Each bread slicer has an upright crank that moves its gauge board, and the crank needs one of these at each end, so 2,000 a year. The piece links the crank's shaft to a fixed pivot pin.

Measure from the shaft's axis and from the face next to the frame. The shaft ends in a knurled seat, 5.02 mm in diameter and 5 mm long, on which this piece must stay put. The pin's axis is 35 mm away, and this distance must match a second crank's or the gauge won't stay parallel. The pin is 4.96 mm in diameter and ends 3.5 mm above the frame-side face. An M3 countersunk screw with a 6.7 mm head seats on the pin's end, and its top comes level with 5 mm above that face. The piece must turn freely under it.

Oak lies 0.5 mm beyond the frame-side face. The crank carries up to 0.9 N m in all. The swing is 40°, only when the setting is changed.

A flat link does this, so I laser cut it from 5 mm S235 plate, as thick as the shaft's seat is long. Both holes are then reamed in one jig, which sets the 35 mm throw. It is blackened.

The shaft's hole is 5.00 mm, 0.02 mm smaller than the knurled seat, and holds by the press fit. The pin's hole is also 5.00 mm, which gives 0.04 mm of play on the pin.

The outline is two circles and their tangents, with a radius of 4.5 mm at the shaft and 5 mm at the pin. If one web took the whole 0.9 N m, the section through the shaft's hole would see 900 / 56 = 16 MPa.

The pin's end is countersunk to 7.4 mm. The screw's head sits in it with about 0.3 mm to spare, so the screw tightens on the pin and not on the web. The larger radius there keeps 1.3 mm of steel round the countersink.

The part in CadQuery (millimetres):

```python
"""Crank web, countersunk for the pivot screw."""

from math import acos, cos, sin
import cadquery as cq

THROW = 35
WEB_T = 5
WEB_HUB_R = 4.5
WEB_EYE_R = 5
WEB_SEAT = 5
PIN_BORE = 5
WEB_SINK = 7.4


def link(length, hub_r, eye_r):
    """Two circles on X, and their tangents."""
    side = acos((hub_r - eye_r) / length)
    hub_x, hub_y = hub_r * cos(side), hub_r * sin(side)
    eye_x, eye_y = length + eye_r * cos(side), eye_r * sin(side)
    return (
        cq.Workplane("XY")
        .moveTo(hub_x, hub_y)
        .lineTo(eye_x, eye_y)
        .threePointArc((length + eye_r, 0), (eye_x, -eye_y))
        .lineTo(hub_x, -hub_y)
        .threePointArc((-hub_r, 0), (hub_x, hub_y))
        .close()
    )


web = (
    link(THROW, WEB_HUB_R, WEB_EYE_R)
    .extrude(WEB_T)
    .faces(">Z")
    .workplane(origin=(0, 0, WEB_T))
    .pushPoints([(0, 0)])
    .hole(WEB_SEAT)
    .pushPoints([(THROW, 0)])
    .cskHole(PIN_BORE, WEB_SINK, 90)
)

result = web
```
